An operator panel is wired through its open rear, and this part closes it and carries the signal lamp. The panel's rear is flat, upright, 320 mm wide and 240 mm high, with a 22 mm rim along top and bottom and bare 2 mm sheet edges at the sides; take the middle of its lower edge as the datum. Four M4 threads lie 130 mm to either side, at heights of 15 and 225 mm. The lamp weighs 180 g. Its upright stem stands against the outside on the centreline, with M4 threads at 170 and 200 mm, and its 3 mm cable comes out of the stem between them. An electrician takes the part off by hand, in a dry hall. One panel per machine makes 100 a year.

Nothing here calls for a fold: the panel's rims back the plate at top and bottom, and the lamp weighs under 2 N. A flat 2 mm sheet of DC01 is enough, laser-cut with every hole in one pass.

It is 312 x 232 mm, 4 mm inside the panel's outline all round. A small error in the folded panel then doesn't leave an edge standing out. It does leave a 2 mm slit down each side, which a dry hall allows. Four 4.5 mm holes take the M4 screws, with some play for the same reason.

Two more on the centreline hold the lamp. Its screws go in from the inside, so lamp and plate come off together. Between them an 8 mm hole passes the cable straight into the stem, out of sight. Corners are rounded 3 mm and the outline's edges broken 0.3, since the plate is handled loose. The 8 mm hole is broken 0.3 on both faces too, since the lamp's cable can chafe on an edge left sharp by the laser. The screws' holes stay as cut: heads, rims and stem cover their edges. Then the plate is powder-coated.

CAD program (build123d, mm):

```python
"""Panel back, as it stands on the panel: x across, y out to the rear, z up. The middle of the lower edge of the panel's rear lies at (0, 35, 0)."""

from collections import defaultdict
from dataclasses import dataclass
from math import cos, radians, sin, tan
from build123d import *

PITCH = {3: 0.5, 4: 0.7, 5: 0.8, 6: 1.0, 8: 1.25, 10: 1.5, 16: 2.0, 25: 1.5}  # M25 is the fine thread of glands
TAP_DRILL = {3: 2.5, 4: 3.3, 5: 4.2, 6: 5.0, 8: 6.8, 16: 14.0, 25: 23.5}
CLEARANCE = {3: 3.4, 4: 4.5, 5: 5.5, 6: 6.6, 8: 9.0, 10: 11.0, 16: 17.5}
SUNK_HEAD = 2.24  # ISO 10642, times the thread
SUNK_BY = 0.2  # a countersunk head lies this far under the face
POINT = 0.3  # height of a drill's point, times its diameter
EDGE_BREAK = 0.3  # where a hand meets a piece that isn't tumbled: blanks and tube ends are brushed, turned rims chamfered
PANEL_W, PANEL_FACE, PANEL_LEAN, PANEL_LIP, PANEL_NOSE, PANEL_BACK, PANEL_T, PANEL_RETURN = 320, 260, 20, 62, -125, 35, 2, 22
LAMP_SCREW_Z = (170, 200)
Y = Vector(0, 1, 0)


@dataclass(frozen=True)
class Holes:
    """Like holes: "plain", "tapped", "reamed", "sunk" for a countersunk screw or "wood" for a wood screw. Each spot is a mouth and the way in; d is the thread where a screw goes."""

    kind: str
    d: float
    depth: float
    spots: list
    blind: bool = False

    @property
    def drill(self):
        return TAP_DRILL[self.d] if self.kind == "tapped" else CLEARANCE[self.d] if self.head else self.d

    @property
    def drilled(self):  # depth of the drill's full diameter
        return self.depth + self.blind * (1.6 * PITCH[self.d] if self.kind == "tapped" else 0)

    @property
    def head(self):
        return {"sunk": SUNK_HEAD * self.d + 2 * SUNK_BY, "wood": 2 * self.d}.get(self.kind, 0)


def spots(points, way):
    return [(Vector(p), way) for p in points]


def grid(xs, ys, zs):
    return [Vector(x, y, z) for x in xs for y in ys for z in zs]


def both(size):
    return -size, size


def mouth(at, way):
    """The place of a screw that goes in at this mouth."""
    return Location(Plane(origin=at, z_dir=-way))


def drill(*patterns):
    """Cuts the holes out of the part that is being built."""
    for h in patterns:
        r = h.drill / 2
        side = [(h.head / 2, 0), (r, r - h.head / 2)] if h.head else [(h.d / 2, 0)]
        side += [(r if h.head else h.d / 2, -h.depth)]
        if h.drilled > h.depth:
            side += [(r, -h.depth), (r, -h.drilled)]
        tool = spun([(0, 0), *side, (0, -h.drilled - h.blind * POINT * h.drill)])
        with Locations(*[mouth(at, way) for at, way in h.spots]):
            add(tool, mode=Mode.SUBTRACT)


def outline(points, plane=Plane.XY):
    """A sketch of corners (u, v), or (u, v, radius) where they are rounded."""
    with BuildSketch(plane) as sketch:
        turn = sum(a[0] * b[1] - a[1] * b[0] for a, b in zip(points, [*points[1:], points[0]]))
        Polygon(*[p[:2] for p in (points if turn > 0 else points[::-1])], align=None)
        for u, v, r in (p for p in points if len(p) > 2):
            fillet(sketch.vertices().sort_by_distance((u, v, 0))[0], r)
    return sketch.sketch


def spun(profile):
    """A turned body from its half section (radius, z)."""
    with BuildPart() as body:
        revolve(outline(profile, Plane.XZ), Axis.Z)
    return body.part


def break_edges(part, t, by, least=0):
    """Breaks the cut edges of the sheet or tube that is being built, on both faces of its wall t. Edges shorter than least are left."""
    if not by:
        return
    sides = defaultdict(list)
    for face in part.faces():
        for edge in face.edges():
            sides[edge].append(face.normal_at(edge @ 0.5))
    square = [edge for edge, normals in sides.items() if abs(normals[0].dot(normals[-1])) < 0.1]
    chamfer([edge for edge in square if abs(edge.length - t) > 0.01 and edge.length > least], by)


LEAN = radians(PANEL_LEAN)
NOSE = (PANEL_NOSE, PANEL_LIP * sin(LEAN))
BROW = (NOSE[0] + PANEL_FACE * sin(LEAN), NOSE[1] + PANEL_FACE * cos(LEAN))
PANEL_H = BROW[1] - (PANEL_BACK - BROW[0]) * tan(LEAN)
PANEL_SCREWS = grid(both(PANEL_W / 2 - 30), [PANEL_BACK], (PANEL_RETURN - 7, PANEL_H - PANEL_RETURN + 7))


def panel_back_holes():
    return [Holes("plain", CLEARANCE[4], PANEL_T, spots([p + Y * PANEL_T for p in PANEL_SCREWS], -Y)),
            Holes("plain", CLEARANCE[4], PANEL_T, spots(grid([0], [PANEL_BACK], LAMP_SCREW_Z), Y)),
            Holes("plain", 8, PANEL_T, spots([(0, PANEL_BACK, sum(LAMP_SCREW_Z) / 2)], Y))]


broken = EDGE_BREAK

with BuildPart() as back:
    with BuildSketch(Plane.XZ.offset(-PANEL_BACK)):
        with Locations((0, PANEL_H / 2)):
            RectangleRounded(PANEL_W - 8, PANEL_H - 8, 3)
    extrude(amount=-PANEL_T)
    *screw_holes, cable_hole = panel_back_holes()
    drill(cable_hole)  # first, so that its edges are broken too and don't chafe the lamp's cable
    break_edges(back, PANEL_T, broken)
    drill(*screw_holes)

result = back.part
```
